- Holds a side guide of a carton conveyor, so that an operator can reset the width by hand.
- Datum: the conveyor frame's vertical outer face, and the guide rod's axis.
- Frame: two M6 threads in the face, 120 and 155 mm below the rod axis, one above the other. The frame ends 83 mm below that axis.
- Rod: bright stainless, 12.7 mm, horizontal and square to the frame. It must slide without scoring and lock by hand.
- Hand knob: M8 × 24 mm stud, from above, 34 mm out from the face.
- A jammed carton pushes along the rod with 200 N.
- Dry food hall, frequent resetting, no oil.
- Ten per conveyor, 1,000 a year.

A bare steel rod has to slide dry, day after day. Acetal does that without lubricant or scoring, and it mills quickly. At 1,000 a year I cut the outline from 25.4 mm plate and drill it in a jig, with no mould to pay for.

The foot lies flat on the frame, 16 mm thick, and takes two M6 screws with large washers, which keep the heads from sinking into the plastic. A hollow curve above it gives the upper washer room. The arm then leans outward to a deeper head, which guides the rod over more than 30 mm in a 12.8 mm hole.

The M8 thread runs from the top into that hole, through about 15 mm of plastic. A stud that presses straight on the rod misses a need: 2 N·m by hand puts about 2000 / (0.2 × 8) = 1250 N on the steel stud as it turns on the bright rod, which marks it, and the marks then score the hole. So a loose brass pad, 6.5 mm across and 4 mm long, lies in the thread under the stud; it is softer than the rod, and wears in its place. It is dropped in after the rod, which keeps it from falling through. It leaves about 11 mm of plastic to grip, and the 24 mm stud still reaches.

The weakest section is at the upper screw: 200 × 120 = 24 N·m on 18.8 × 16 mm gives 30 MPa, roughly half of what acetal bears.

The model, in build123d:

```python
"""Guide clamp."""

import math
from collections import namedtuple
from build123d import *

PLUG_D = 14
GUIDE_ROD_D = 12.7
X, Y, Z = Vector(1, 0, 0), Vector(0, 1, 0), Vector(0, 0, 1)
CUT = Mode.SUBTRACT
PITCH = {3: 0.5, 4: 0.7, 5: 0.8, 6: 1, 8: 1.25, 10: 1.5, 12: 1.75, PLUG_D: 1.5, 16: 2, 20: 2.5}
CLEAR = {3: 3.4, 4: 4.5, 5: 5.5, 6: 6.6, 8: 9, 10: 11, 12: 13.5, 16: 17.5, 20: 22}
Drilling = namedtuple("Drilling", "at way d depth kind")


def frame(at, way, across=None):
    """A plane at a point with its normal along way; its x lies along X, or along Z if the normal does."""
    return Plane(Vector(at), x_dir=across or (Z if abs(way.X) > 0.999 else X - way * way.X), z_dir=way)


def holes(points, way, d, depth, kind="through"):
    """kind: through, blind, flat (counterbore or spot face), ream, dowel (reamed, blind), tap (blind) or tap through."""
    return [Drilling(Vector(p), way, d, depth, kind) for p in points]


def tap_drill(hole):
    """Diameter and depth of the core hole under a thread."""
    return round(hole.d - PITCH[hole.d] + 0.01, 1), hole.depth + 3 * PITCH[hole.d]


def spun(profile, plane=Plane.XY):
    """The solid of a (radius, height) profile about the plane's normal."""
    return plane.location * Solid.revolve(Face(Wire.make_polygon([(r, 0, h) for r, h in profile])), 360, Axis.Z)


def drill(rows):
    """Cuts the drilled, reamed and tapped holes of a table."""
    for kind in dict.fromkeys(h.kind for h in rows):
        cutters = []
        for h in (h for h in rows if h.kind == kind):
            r, end = h.d / 2, h.depth
            if kind in ("tap", "dowel"):
                core, deep = tap_drill(h) if kind == "tap" else (h.d - 0.2, end + 0.5)
                foot = [(r, end), (core / 2, end), (core / 2, deep), (0, deep + 0.3 * core)]
            else:
                foot = [(r, end), (0, end + 0.6 * r * (kind == "blind"))]
            cutters.append(spun([(0, -0.01), (r, -0.01), *foot], frame(h.at, h.way)))
        add(cutters, mode=CUT)


def outline(circles, grow=0.0):
    """The face within a band laid anticlockwise round (u, v, radius) circles; a negative radius is a hollow curve."""
    rings = [(Vector(u, v), r + grow) for u, v, r in circles]
    normals = []
    for (a, ra), (b, rb) in zip(rings, rings[1:] + rings[:1]):
        normals.append(math.atan2((b - a).Y, (b - a).X) - math.acos((ra - rb) / (b - a).length))
    edges = []
    for k, (centre, r) in enumerate(rings):
        sweep = (normals[k] - normals[k - 1]) % math.tau - math.tau * (r < 0)
        ways = [Vector(math.cos(t), math.sin(t)) for t in (normals[k - 1], normals[k - 1] + sweep / 2, normals[k])]
        following, r_next = rings[(k + 1) % len(rings)]
        edges += [Edge.make_three_point_arc(*(centre + w * r for w in ways)), Edge.make_line(centre + ways[2] * r, following + ways[2] * r_next)]
    return Face(Wire(edges))


def plate(circles, thickness, cut_outs=(), plane=Plane.XY, mode=Mode.ADD):
    """Extrudes an outline with round (u, v, diameter) cut-outs."""
    with BuildSketch(plane) as flat:
        add(outline(circles))
        for d in {c[2] for c in cut_outs}:
            with Locations([c[:2] for c in cut_outs if c[2] == d]):
                Circle(d / 2, mode=CUT)
    extrude(flat.sketch, thickness, dir=plane.z_dir, mode=mode)


CLAMP_T, CLAMP_BOLTS, CLAMP_OUT, CLAMP_TOP = 25.4, (-155, -120), 34, 22
CLAMP_OUTLINE = [(4, -168, 4), (12, -168, 4), (36, -112, -20), (46, -72, 6), (44, CLAMP_TOP - 6, 6), (24, CLAMP_TOP - 6, 6), (-12, -55, -28), (4, -90, 4)]
CLAMP_HOLES = [
    *holes([(0, dz, CLAMP_T / 2) for dz in CLAMP_BOLTS], X, CLEAR[6], 17),
    *holes([(51, 0, CLAMP_T / 2)], -X, GUIDE_ROD_D + 0.1, 36),
    *holes([(CLAMP_OUT, CLAMP_TOP, CLAMP_T / 2)], -Y, 8, CLAMP_TOP - 4, "tap through"),  # a loose brass pad, 6.5 x 4, lies in it between rod and stud
]
circles = CLAMP_OUTLINE
thickness = CLAMP_T
cut_outs = ()
rows = CLAMP_HOLES

with BuildPart() as piece:
    plate(circles, thickness, cut_outs)
    drill(rows)

result = piece.part
```
